Forming the right wall of a quadcopter's nose, this piece holds a tilting camera; x is aft and y right of the craft's centre, z up from the floor. It stands between a floor plate (top at z 4.65, with a 7.3 × 2.8 mm slot at x -47, y 12.25) and a deck at z 34.15; ahead of x -55 the deck ends, and the floor plate, 3 mm thick, narrows to y 10.8. The wall's inner face at y 11 meets two M3 cross standoffs at (x -62.7, z 35.0) and (-80.8, 6.8). The camera turns on an M2 screw at (-66, 18.3) from level to 40° up, with a second M2 screw 4.6 mm behind the first. A 5 mm standoff rises at x -32.5, y 22; an M3 screw comes down through the deck at (-41, 13); a 3 mm antenna crosses at (-76, 3.15) and is in place first. A crash can lift the upper cross standoff's end with 35 N. A propeller of 65 mm radius turns about x -68.5, y 86, so it sweeps to y 21. 400 a year.

The wall's own holes face sideways, but those for the insert and the standoff face up, which would need a mould with a slide. At 400 a year it is printed in PA12 powder instead, a tough nylon that needs no supports.

The wall is 2.5 mm thick, so its outside at y 13.5 stays clear of the propeller. A tab fixes its foot in the floor slot. A wing, 3 mm thick, reaches back to a ring round the standoff and stops the nose from folding sideways. Wing and ring pass over 4 mm outside the propeller's circle. Gussets brace wing and foot.

An 8 mm boss under the deck has a 4 mm hole for a threaded insert, since a screw would soon strip nylon.

Round the camera's pivot are four arc slots. The second screw runs in the rear one, whose ends stop the tilt at 0° and 40°. The antenna's slot is open below, so the wall drops over it.

The model, in build123d:

```python
"""Right cheek."""

from build123d import *

M25 = 2.5
M3 = 3.0
M2_CLEAR = 2.3
M3_PRINTED = 3.4
BUTTON_HEADS = {M25: (4.7, 1.4, 1.5), M3: (5.7, 1.65, 2.0)}  # ISO 7380: head diameter, head height, key
INSERT_D = 4.0
INSERT_HOLE_L = 6.5
POST_X, POST_Y = 32.5, 22.0  # the standoff's distances ahead and to the right of the craft's centre
BOTTOM_T = 3.0
ARM_T = 7.0
CLAMP_T = 2.5
STANDOFF_D = 5.0
STANDOFF_L = 20.0
CROSS_L = 22.0
Z_BOTTOM = BUTTON_HEADS[M3][1]  # the floor plate's underside: the craft stands on the M3 screw heads below it
Z_ARM = Z_BOTTOM + BOTTOM_T
Z_CLAMP = Z_ARM + ARM_T
Z_DECK = Z_CLAMP + CLAMP_T
Z_TOP = Z_DECK + STANDOFF_L
NOSE_STEP_X = -55.0
TAB_X, TAB_L, TAB_PLAY = -47.0, 7.0, 0.3  # the cheeks' tabs
MOUNT_SCREW_X, MOUNT_SCREW_Y = -41.0, 13.0
CHEEK_IN, CHEEK_T = CROSS_L / 2, 2.5
CHEEK_OUT = CHEEK_IN + CHEEK_T
UPPER_CROSS, LOWER_CROSS = (-62.7, 35.0), (-80.8, 6.8)  # x and z
CHEEK_REAR = -39.5
CHEEK_PROFILE = [(-85, Z_BOTTOM, 3), (-85, 9, 3), (-82.8, 12, 2), (-83.8, 15.5, 3), (-77, 28, 12), (-66, 39, 5), (-60, 39, 3), (-56, Z_TOP, 0), (CHEEK_REAR, Z_TOP, 0), (CHEEK_REAR, Z_ARM, 0),
                 (NOSE_STEP_X - 1.3, Z_ARM, 0), (NOSE_STEP_X - 1.3, Z_BOTTOM, 0)]
WING_T, WING_OUTLINE = 3.0, [(-58, CHEEK_OUT - 1), (-58, CHEEK_OUT), (-36, 24.5), (-33, 18), (CHEEK_REAR, CHEEK_OUT - 1)]
WING_KEEL = (-57.0, 20.0)  # x and z where the wing's underside runs into the wall
FOOT_OUTLINE, FOOT_PEAK = [(-55, CHEEK_OUT - 0.5), (-44, 20), (CHEEK_REAR - 0.5, CHEEK_OUT - 0.5)], (-43.0, 17.0)
CHEEK_RIB, CHEEK_RIB_W, CHEEK_RIB_H = ((-57.5, 15.3), (-46, 20.3)), 2.0, 0.7
RING_D, RING_BORE = 8.4, STANDOFF_D + 0.3
INSERT_BOSS_D, INSERT_BOSS_H = 8.0, 8.0
PIVOT_X, PIVOT_Z = -66.0, 18.3
TILT_MAX = 40.0
TILT_SCREW_R = 4.6
ROSETTE_D, ROSETTE_DEEP, ROSETTE_SLOTS = 15.5, 0.5, 4
T_ANTENNA_X = -76.0
T_ANTENNA_D = 3.0
HANGING = (Align.CENTER, Align.CENTER, Align.MAX)


def outline(corners):
    """A face through corners (x, y, radius)."""
    face = Face(Wire.make_polygon([(x, y) for x, y, _ in corners]))
    for x, y, radius in corners:
        if radius:
            face = face.fillet_2d(radius, [face.vertices().sort_by_distance((x, y, 0))[0]])
    return face if face.normal_at().Z > 0 else -face


def side_plane(y):
    """The plane of a side profile (x, z) at y; its normal is -y."""
    return Plane.XZ.offset(-y)


def flare(base, z_base, peak):
    """A gusset that tapers from an outline at one height to a point (x, z) within the cheek's wall."""
    tip = Vertex(peak[0], CHEEK_OUT - 0.5, peak[1])
    return Solid.make_loft([Wire.make_polygon([(x, y, z_base) for x, y in base]), tip], ruled=True)


with BuildPart() as cheek:
    with BuildSketch(side_plane(CHEEK_OUT)):
        add(outline(CHEEK_PROFILE))
    extrude(amount=CHEEK_T)
    # the wing reaches back to a ring round the front standoff
    with BuildSketch(Plane.XY.offset(Z_TOP)):
        Polygon(*reversed(WING_OUTLINE), align=None)
        with Locations((-POST_X, POST_Y)):
            Circle(RING_D / 2)
    extrude(amount=-WING_T)
    add(flare(WING_OUTLINE, Z_TOP - WING_T, WING_KEEL))
    add(flare(FOOT_OUTLINE, Z_ARM, FOOT_PEAK))
    with BuildSketch(side_plane(CHEEK_OUT)):
        SlotArc(Edge.make_line(*CHEEK_RIB), CHEEK_RIB_W)
    extrude(amount=-CHEEK_RIB_H, taper=40)
    with Locations((MOUNT_SCREW_X, MOUNT_SCREW_Y, Z_TOP)):
        Cylinder(INSERT_BOSS_D / 2, INSERT_BOSS_H, align=HANGING)
        Hole(INSERT_D / 2, INSERT_HOLE_L)
    with Locations((-POST_X, POST_Y, Z_TOP)):
        Hole(RING_BORE / 2)
    with BuildSketch(Plane.XY.offset(Z_ARM)):
        with Locations((TAB_X, CHEEK_IN + CHEEK_T / 2)):
            SlotOverall(TAB_L, CHEEK_T)
    extrude(amount=-BOTTOM_T + TAB_PLAY)
    # the rosette round the camera's pivot: its rear slot limits the tilt
    with BuildSketch(side_plane(CHEEK_OUT)):
        with Locations((PIVOT_X, PIVOT_Z)):
            Circle(ROSETTE_D / 2)
    extrude(amount=ROSETTE_DEEP, mode=Mode.SUBTRACT)
    with BuildSketch(side_plane(CHEEK_OUT)):
        with Locations(UPPER_CROSS, LOWER_CROSS):
            Circle(M3_PRINTED / 2)
        with Locations((T_ANTENNA_X, Z_BOTTOM)):
            SlotCenterToCenter(BOTTOM_T, T_ANTENNA_D + 0.3, rotation=90)
        with Locations((PIVOT_X, PIVOT_Z)):
            Circle(M2_CLEAR / 2)
            with PolarLocations(0, ROSETTE_SLOTS):
                SlotArc(Edge.make_circle(TILT_SCREW_R, start_angle=-TILT_MAX + 2, end_angle=-2), M2_CLEAR)
    extrude(amount=CHEEK_T, mode=Mode.SUBTRACT)

result = cheek.part
```
